- Hangs under the folding leaf of a sheet-metal brake. A tension rod pulls on it to bow the leaf, and it also braces the handle.
- Datums: the leaf's lower edge, the upright plane through the hinge, and the machine's middle.
- Above the edge, the leaf plate reaches from 14 mm ahead of the plane to 6 mm behind it, and a flange from there to 56 mm behind.
- The rod is M20 and runs across the machine, 117 mm below the edge and 27 mm behind the plane. Its 37 mm washer bears 485 mm from the middle and pulls inward with 21 kN.
- The handle is a 27 mm tube centred on the plane, 222 mm below the edge. At 481 mm from the middle it bends upward, outward of the post, with an 80 mm centre-line radius.
- 500 a year.

The rod's pull on its long arm rules here: 21 kN x 117 mm = 2.46 kN m at the leaf's edge. I use a heavy angle of S355, sawn and milled, with one limb 50 x 18 mm across the machine and the other 60 x 15 mm front to back. Its second moment is 313,000 mm⁴, with the far edge 32 mm out, so plain bending gives about 250 N/mm², some three quarters of yield. With limbs only 8 mm thick it would be about 500, and the post would bend. Skew bending adds to this and the handle relieves it, so it has to be tested.

The 18 mm limb lies under the leaf plate and the other runs back under the flange, so both weld to solid metal.

The rod passes the 15 mm limb through a 21 mm hole. The washer just fits between the front limb and the rear edge.

The post is 208.5 mm long and ends on top of the handle's tube. The front limb's lower corner is cut to the inside of the tube's bend, radius 66.5 mm. The rear limb's lower corner is cut off at 45°.

CAD program (CadQuery, mm):

```python
"""Right post. A heavy angle that hangs from the leaf, coped to the handle's bend; the crown rod pulls on its web.

The origin is the post's inner front corner at the leaf's lower edge, 470 right of the machine's middle and 12 ahead of
the plane through the hinge; x runs outward, y to the rear and z up. The constants in _Z are heights above the floor."""

import math
import cadquery as cq

WORK_Z = 860
SEGMENT_H = 115
LEAF_TOP = WORK_Z - SEGMENT_H
LEAF_H = 150
LEAF_Z = LEAF_TOP - LEAF_H
HANDLE_D = 27
HANDLE_R = 80
HANDLE_LEAN = 10
HANDLE_X, HANDLE_Z = 548, 373  # where its two straights would meet
HANDLE_TANGENT = HANDLE_R * math.tan(math.radians(90 - HANDLE_LEAN) / 2)  # from the corner to where the bend begins
BRACE_X, BRACE_Y, BRACE_W, BRACE_D, BRACE_CORNER = 470, -12, 50, 60, 38
BRACE_FLANGE, BRACE_WEB = 18, 15
BRACE_L = LEAF_Z - HANDLE_Z - HANDLE_D / 2
COPE_X, COPE_R = HANDLE_X - HANDLE_TANGENT - BRACE_X, HANDLE_R - HANDLE_D / 2
CROWN_Y = 27
CROWN_Z = 478
CROWN_HOLE = 21

flange = cq.Workplane("XY").rect(BRACE_W, BRACE_FLANGE, centered=False).extrude(-BRACE_L)
web = (
    cq.Workplane("YZ")
    .polyline([
        (0, 0),
        (BRACE_D, 0),
        (BRACE_D, BRACE_CORNER - BRACE_L),
        (BRACE_D - BRACE_CORNER, -BRACE_L),
        (0, -BRACE_L),
    ])
    .close()
    .extrude(BRACE_WEB)
)
cope = (
    cq.Workplane("XZ")
    .moveTo(COPE_X, -BRACE_L)
    .lineTo(COPE_X + COPE_R, -BRACE_L)
    .lineTo(COPE_X + COPE_R, COPE_R - BRACE_L)
    .threePointArc(
        (COPE_X + COPE_R * math.sqrt(0.5), COPE_R * (1 - math.sqrt(0.5)) - BRACE_L),
        (COPE_X, -BRACE_L),
    )
    .close()
    .extrude(-BRACE_FLANGE)
)
crown_hole = (
    cq.Workplane("YZ")
    .center(CROWN_Y - BRACE_Y, CROWN_Z - LEAF_Z)
    .circle(CROWN_HOLE / 2)
    .extrude(BRACE_WEB)
)

result = flange.union(web).cut(cope).cut(crown_hole)
```
